On the handle of a rehabilitation leg press, this part finishes the inner end of each rubber hand grip, so that the rubber's edge cannot be picked at or rolled back. It slides over the open end of a 28 mm tube, masked there when the rest is painted, and butts against a sleeve 36 mm in outside diameter. Hands rub over it all day and it is wiped with disinfectant; it carries no load beyond that of the hand, and a machine has two grips, so 300 are made a year.

Sweat and disinfectant would soon mark a coated part, so this is solid stainless. The 303 specified for it turns freely, but its sulphur lets the salt in sweat and any chlorine in the disinfectant pit it, and it gives off more nickel to the skin. Before any are made the material must change to 316L, which resists pitting far better and takes a finer polish; it turns more slowly, which matters little on 300 small rings. Hollow bar saves drilling out the middle, and the whole ring comes off the lathe in one chucking.

The bore is 28.1 mm, a close slide on the tube that leaves a thin film for adhesive. The outside is 36 mm, flush with the rubber, so the palm feels no step. At 12 mm long it has enough bonded surface to stay square on the tube.

The end away from the rubber has a 1 mm outer chamfer, kind to the hand, and a 0.5 mm chamfer in the bore, which leads the ring onto the tube. The other end stays square to close against the sleeve.

The part in build123d (millimetres):

```python
"""Grip ring."""

from build123d import *

HANDLE_D = 28
GRIP_D = 36
RING_L = 12


def turned(profile, axis=Axis.Z):
    """Revolves (radius, length) points about z, or about x."""
    points = [Vector(r, 0, a) if axis == Axis.Z else Vector(a, 0, r) for r, a in profile]
    revolve(Face(Wire.make_polygon(points)), axis)


GRIP_BORE = HANDLE_D + 0.1
RING_PROFILE = [(GRIP_D / 2 - 1, 0), (GRIP_D / 2, 1), (GRIP_D / 2, RING_L)]

with BuildPart() as ring:
    turned([(GRIP_BORE / 2, 0.5), (GRIP_BORE / 2 + 0.5, 0), *RING_PROFILE, (GRIP_BORE / 2, RING_L)])

result = ring.part
```
